A small roof shelters the scanner on top of a tractor's mast. This piece is the rear wall of its stand and fixes the stand to the mast's arm, whose flat top face climbs forward at 55°. The datum is the point midway between two M6 threads in that face, which lie 35 mm either side. The roof's underside is 148 mm above it at 19 mm ahead, and rises forward at 5°. The stand's side plates, welded on later, have their inner faces 118 mm apart. Along the slope, other covers leave room from 45 mm below the datum to 85 mm above. The scanner is 94 mm ahead and needs its view forward and sideways. A hoist chain may knock the roof with 100 N. One tractor takes one; 60 a year.

An upright wall and a foot on the slope can be one sheet with one bend. I use 3 mm S235, laser cut and bent through 35°.

The wall is 118 mm wide, to fit between the side plates, and stands 19 mm ahead of the datum. There it hides only a sector to the scanner's rear, where no view is needed. It is 116 mm high. Taken alone, a 100 N knock at the top gives 100 × 116 / 177 = 66 MPa at the bend, and the welded sides relieve it further.

The foot runs down the slope from the bend for 52 mm and ends 15 mm past the screws. Two 6.6 mm holes lie 37 mm below the bend, so the screw heads clear its radius and a key can reach them from behind. The foot's free corners are rounded. Roof and stand then come off as one. It is powder coated after welding.

CAD program (FreeCAD, mm):

```python
"""Stand web. X runs forward from the tractor's rear face, Y to the left, Z up from the floor.
The datum between the two threads lies at (274.4, 0, 2133.7)."""

from math import cos, radians, sin, tan
import FreeCAD as App
import Part
from FreeCAD import Vector

RIGHT, LEFT = -1, 1
SIDES = (RIGHT, LEFT)
CLEAR = {3: 3.4, 4: 4.5, 5: 5.5, 6: 6.6, 8: 9, 10: 11, 12: 13.5}  # ISO 273 medium
BEND_RADIUS = {2: 2, 3: 3, 4: 4, 5: 5, 6: 8}
SKIN = 3
POST_TOP = 1806
POST_FLAT = 45
ARM_ANGLE = 55
HOOD_T = 2
STAND_X, STAND_HALF = 293, 62
CANOPY_REAR = (283, 118, 2283)
CANOPY_FRONT = (490, 105, 2301)


def sind(a):
    return sin(radians(a))


def cosd(a):
    return cos(radians(a))


def tand(a):
    return tan(radians(a))


def arm(along, below=0):
    """(x, z) of a point so far along the mast's arm, and below its top face."""
    return POST_FLAT + along * cosd(ARM_ANGLE) + below * sind(ARM_ANGLE), POST_TOP + along * sind(ARM_ANGLE) - below * cosd(ARM_ANGLE)


def arm_point(along, y, below=0):
    x, z = arm(along, below)
    return Vector(x, y, z)


ARM_DOWN = Vector(sind(ARM_ANGLE), 0, -cosd(ARM_ANGLE))
STAND_SCREWS = [arm_point(400, s * 35, -2 * SKIN) for s in SIDES]

CANOPY_RISE = (CANOPY_FRONT[2] - CANOPY_REAR[2]) / (CANOPY_FRONT[0] - CANOPY_REAR[0])


def under_canopy(x):
    return x, CANOPY_REAR[2] + (x - CANOPY_REAR[0]) * CANOPY_RISE - HOOD_T * (1 + CANOPY_RISE ** 2) ** 0.5


half, knee = STAND_HALF - SKIN, (STAND_X - arm(0, -SKIN)[0]) / cosd(ARM_ANGLE)
top = under_canopy(STAND_X)[1]

# The bend between the upright panel and the flange on the arm
radius = BEND_RADIUS[SKIN]
angle = 90 - ARM_ANGLE
centre = Vector(STAND_X - radius, -half, arm(knee, -SKIN)[1] + radius * tand(angle / 2))


def bend(r):
    """Start, middle and end of the bend's arc, from the upright panel to the flange."""
    return [centre + Vector(r * cosd(a), 0, -r * sind(a)) for a in (0, angle / 2, angle)]


rear, front = bend(radius), bend(radius + SKIN)
rear_top, front_top = Vector(STAND_X, -half, top), Vector(STAND_X + SKIN, -half, top)
upper_end, lower_end = arm_point(385, -half, -SKIN), arm_point(385, -half)

profile = Part.Wire([
    Part.LineSegment(rear_top, rear[0]).toShape(),
    Part.Arc(*rear).toShape(),
    Part.LineSegment(rear[2], upper_end).toShape(),
    Part.LineSegment(upper_end, lower_end).toShape(),
    Part.LineSegment(lower_end, front[2]).toShape(),
    Part.Arc(front[2], front[1], front[0]).toShape(),
    Part.LineSegment(front[0], front_top).toShape(),
    Part.LineSegment(front_top, rear_top).toShape(),
])
web = Part.Face(profile).extrude(Vector(0, 2 * half, 0))

# Round the flange's free corners
corners = [arm_point(385, s * half, -SKIN / 2) for s in SIDES]
web = web.makeFillet(6, [e for e in web.Edges if any(e.CenterOfMass.distanceToPoint(c) < 0.01 for c in corners)])

for place in STAND_SCREWS:
    web = web.cut(Part.makeCylinder(CLEAR[6] / 2, 20, place, ARM_DOWN))

result = web
Part.show(result)
```
